Between a tube fitting's body and an annealed stainless tube of 6.35 mm, this ring must make a helium-tight seal to both, at up to 300 °C and with a vacuum of 1e-9 mbar on its inner side. Taking its leading end as datum, that end enters a cone in the body at 20° to the axis, narrowing from 8.3 to 6.45 mm, while a hard gripping ring pushes from behind with a 30° nose, 6.85 mm across at a tip that stands 4.0 mm back; the gripping ring's collar begins at 5.8 mm, and the nut round both leaves a 9.8 mm bore. Tightening moves the nut 1.59 mm with up to 7 kN, which must squeeze this ring onto the tube and turn the hard ring's nose inward; yearly need, 2,000.

One end has to yield onto the tube while the other stays stout enough to bend a hard ring. Cold-drawn 316 of at least 690 MPa yield suits both, with the section set to match.

The bore is 6.45 mm, so the tube slides in with 0.05 mm all round. At the nose the wall is only 0.2 mm, a faced land 6.85 mm across that gives way first. The outside widens at 15°, less than the cone's 20°, so contact starts at that nose. At 9.1 mm the body of the ring clears the nut.

The rear has a 35° mouth, 7.85 mm wide and 1.0 mm deep. It is more open than the 30° nose behind, so it bears on the tip and drives it inward. The ring is 4.7 mm long, which leaves 1.1 mm to the collar for tightening.

It is turned nose outward, so that nose, taper, bore and mouth share one chucking, then tumbled to remove burrs.

The part in FreeCAD (millimetres):

```python
"""Front ferrule."""

from math import radians, tan

import FreeCAD as App
import Part
from FreeCAD import Vector


def slope(angle):
    return tan(radians(angle))


SOCKET_D = 6.45
FERRULE_D, NOSE_D = 9.1, 6.85
FRONT_L, FRONT_ANGLE = 4.7, 15
MOUTH_D = 7.85
MOUTH_ANGLE = 35
TAPER_L = (FERRULE_D - NOSE_D) / 2 / slope(FRONT_ANGLE)
MOUTH_Z = FRONT_L - (MOUTH_D - SOCKET_D) / 2 / slope(MOUTH_ANGLE)

points = [
    Vector(SOCKET_D / 2, 0, 0),
    Vector(NOSE_D / 2, 0, 0),
    Vector(FERRULE_D / 2, 0, TAPER_L),
    Vector(FERRULE_D / 2, 0, FRONT_L),
    Vector(MOUTH_D / 2, 0, FRONT_L),
    Vector(SOCKET_D / 2, 0, MOUTH_Z),
]
profile = Part.Face(Part.makePolygon(points + points[:1]))
ferrule = profile.revolve(Vector(0, 0, 0), Vector(0, 0, 1), 360)

result = ferrule
Part.show(result)
```
